This plate pushes and pulls the three plungers of a glider's buoyancy engine, over 98 mm. Angles count from starboard about the axis, depths from the plate's front face.

- Thumb discs of 28 mm bear on the front, 20 mm from the axis at 30, 150 and 270 degrees.
- A brass lead nut lies against the back: flange 25.4 mm, body 10.2 across and 10 long, three M3 holes on a 9.5 mm radius at 90, 210 and 330 degrees. Its screws go on to clips in front of the discs.
- The push is 270 N, 540 N at a stall. The nut must not turn.
- Three fixed 10 mm square rails run past, 30 mm from the axis at 90, 210 and 330 degrees.
- At the rear end of travel, an M3 stop screw stands inward from each rail to a radius of 22 mm or less, its centre 14.8 mm deep.
- Lever switches, one at each end of travel, touch the plate 12.9 mm to starboard and 25 mm above the axis.
- Ten a year.

Each disc gets a lobe 1 mm larger all round. From the nut's flange to the disc's centre is 7.3 mm, so 90 N a disc bends the 9 mm plate with about 2 MPa, and a stall with twice that. Solid PLA carries this easily.

The rails are used as guides. A fork open to the outside straddles each, with 0.5 mm of play for grease, and takes the nut's torque. 

Behind each fork stands a shoe, 10 wide and 6 deep. It reaches 13.3 mm from the front face, exactly where the edge of the stop screw lies, so all three meet their screws together and the plate is not tilted.

A web beside the top fork reaches 15.9 mm to starboard, so one piece of plate works both switches, one with each face. The plate prints with its shoes up.

The part in CadQuery (millimetres):

```python
"""Plunger plate. A lobe behind each thumb disc; a web beside the top fork works both switches."""

import math
import cadquery as cq

M3 = 3.4
RAIL = 10
RAIL_R = 30
SOCKET_HALF = 8
ENGINE_RAILS = (90, 210, 330)
SLIDE_PLAY = 0.5  # of the prints that slide on the rails, with silicone grease
NUT_BODY_D = 10.2
NUT_HOLE_R, NUT_ANGLES = 9.5, ENGINE_RAILS
SYRINGE_R, SYRINGE_ANGLES = 20, (30, 150, 270)  # one between each two rails
BARREL_ID = 28
STROKE, STROKE_LEFT = 98, 3
PLUNGER_PLATE_X, PLUNGER_PLATE_T, PUSHER_RIM = 304, 9, 1
PLUNGER_BACK_X = PLUNGER_PLATE_X + PLUNGER_PLATE_T
FORK_R, SHOE_W = 29, 6  # a fork runs on each rail and keeps the plate from turning; the shoe behind it meets a stop screw
SWITCH_BODY = (12.8, 5.8, 6.5)
SWITCH_HOLE_Z = 1.5
LEVER_TIP = 10
BRACKET_WALL = 5
LEVER_W = 4
SWITCH_PRESS = 2.7  # at the stop, which lies 1 past the point where a switch trips
SWITCH_GAP = LEVER_TIP - SWITCH_PRESS - SWITCH_HOLE_Z  # from a switch's screws to what presses it home
BRACKET_XS = (PLUNGER_BACK_X + STROKE_LEFT + SWITCH_GAP, PLUNGER_PLATE_X + STROKE_LEFT - STROKE - SWITCH_GAP)  # syringes full, and empty
CENTRE = ((0, 0),)


def polar(r, angles):
    return [(r * math.cos(math.radians(a)), r * math.sin(math.radians(a))) for a in angles]


def on_rails(r):
    """A place at radius r on each rail, its x pointing away from the axis."""
    return cq.Workplane("XY").polarArray(r, ENGINE_RAILS[0], 360, len(ENGINE_RAILS))


SYRINGES = polar(SYRINGE_R, SYRINGE_ANGLES)
NUT_SCREWS = polar(NUT_HOLE_R, NUT_ANGLES)
BRACKET_SWITCH_Y = -RAIL / 2 - BRACKET_WALL - SWITCH_BODY[1] / 2

floor, shoe = RAIL_R - (RAIL + SLIDE_PLAY) / 2, BRACKET_XS[0] - 1.5 - STROKE_LEFT - PLUNGER_PLATE_X

lobes = cq.Workplane("XY").pushPoints(SYRINGES).circle(BARREL_ID / 2 + PUSHER_RIM).extrude(PLUNGER_PLATE_T)
forks = on_rails(FORK_R / 2).box(FORK_R, 2 * SOCKET_HALF, PLUNGER_PLATE_T, centered=(True, True, False))
web = cq.Workplane("XY").box(LEVER_W / 2 + 1 - BRACKET_SWITCH_Y, FORK_R, PLUNGER_PLATE_T, centered=False)
shoes = on_rails(floor - SHOE_W / 2).box(SHOE_W, RAIL, shoe, centered=(True, True, False))
slots = on_rails(floor + RAIL / 2).box(RAIL, RAIL + SLIDE_PLAY, PLUNGER_PLATE_T, centered=(True, True, False))

plate = forks.union(lobes).union(web).union(shoes).cut(slots)

back = cq.Workplane("XY", origin=(0, 0, PLUNGER_PLATE_T))
nut_d, lead = NUT_BODY_D + 0.2, 0.3
plate = plate.copyWorkplane(back).pushPoints(CENTRE).cskHole(nut_d, nut_d + 2 * lead, 90)
plate = plate.copyWorkplane(back).pushPoints(NUT_SCREWS).hole(M3)

result = plate
```
